- Carries current from a removable battery pack to a soldered lead in a camera pan head. Three per head: 4,500 a year.
- Sits in a plastic floor 2 mm thick, in a slit of 6 × 1 mm, and goes in from behind. Datum: the floor's back face, at the slit's centre.
- In front: the pack's sprung jaws. They take a 1 mm blade and slide onto it sideways, along the slit's 6 mm. They start 0.6 mm above the floor's front face, and their root lies 4.2 mm above it.
- Behind: 6 mm of free depth. The lead's conductor is under 1.2 mm thick.
- Current: up to 1.3 A at 8.4 V.
- It must stay put through years of daily pack changes, and its surface mustn't tarnish.

The spring is in the pack's jaws, so this can be a flat, stiff blade with no bends. I laser-cut it from 1 mm phosphor bronze, which needs no die at 4,500 a year, then tumble it and plate it with nickel and, against tarnish, with gold. Without the nickel, copper from the bronze would creep through the gold.

An 8 mm wide shoulder stops against the back of the floor and sets the height. The tip is 5.4 mm wide, so it enters the slit easily; behind it a barb on each edge, 6.3 mm across, bites 0.15 mm into the plastic on each side.

The blade stands 3.5 mm out of the floor. That gives the jaws 2.9 mm to grip and keeps 0.7 mm to their root. The pack arrives sideways, so the tip's corners are rounded to 1.5 mm.

The tail is 4 mm long, 2 mm short of the free depth, with a 1.2 mm eye in which the lead is soldered.

CAD program (OpenSCAD, mm):

```openscad
// Battery contact. It lies flat from z = 0 to z = 1, so the slit's centre is at z = 0.5.

$fn = 96;

FLOOR_LOW = 6;
FLOOR_TOP = 8;
BLADE_W = 6;
BLADE_T = 1;
BLADE_OUT = 3.5;
BLADE_TAIL = 4;
BARB = 0.15;
BLADE_SHOULDER = 8;
BLADE_EYE = 1.2;

eps = 0.01;

// A quarter circle about (x, y), counterclockwise from the angle start.
function arc(x, y, radius, start) =
    let (steps = $fn / 4)
    [for (i = [0 : steps])
        let (a = start + 90 * i / steps)
        [x + radius * cos(a), y + radius * sin(a)]];

// Its shoulder lies on y = 0 and its tip points to +y; a barb on each edge bites into the sides of the floor's slit.
module blade_outline() {
    floor_t = FLOOR_TOP - FLOOR_LOW;
    barb = BLADE_W / 2 + BARB;
    neck = BLADE_W / 2 - BARB;
    tip = BLADE_W / 2 - 0.3;
    tail_r = 1;
    tip_r = 1.5;

    side = concat(
        arc(BLADE_SHOULDER / 2 - tail_r, -BLADE_TAIL + tail_r, tail_r, -90),
        [
            [BLADE_SHOULDER / 2, 0],
            [neck, 0],
            [neck, floor_t / 2],
            [barb, floor_t / 2],
            [barb, floor_t * 0.7],
            [tip, floor_t + 0.6]
        ],
        arc(tip - tip_r, floor_t + BLADE_OUT - tip_r, tip_r, 0)
    );
    polygon(concat(side, [for (i = [len(side) - 1 : -1 : 0]) [-side[i][0], side[i][1]]]));
}

module blade() {
    difference() {
        linear_extrude(BLADE_T)
            blade_outline();
        translate([0, -BLADE_TAIL / 2, -eps])
            cylinder(d = BLADE_EYE, h = BLADE_T + 2 * eps);
    }
}

blade();
```
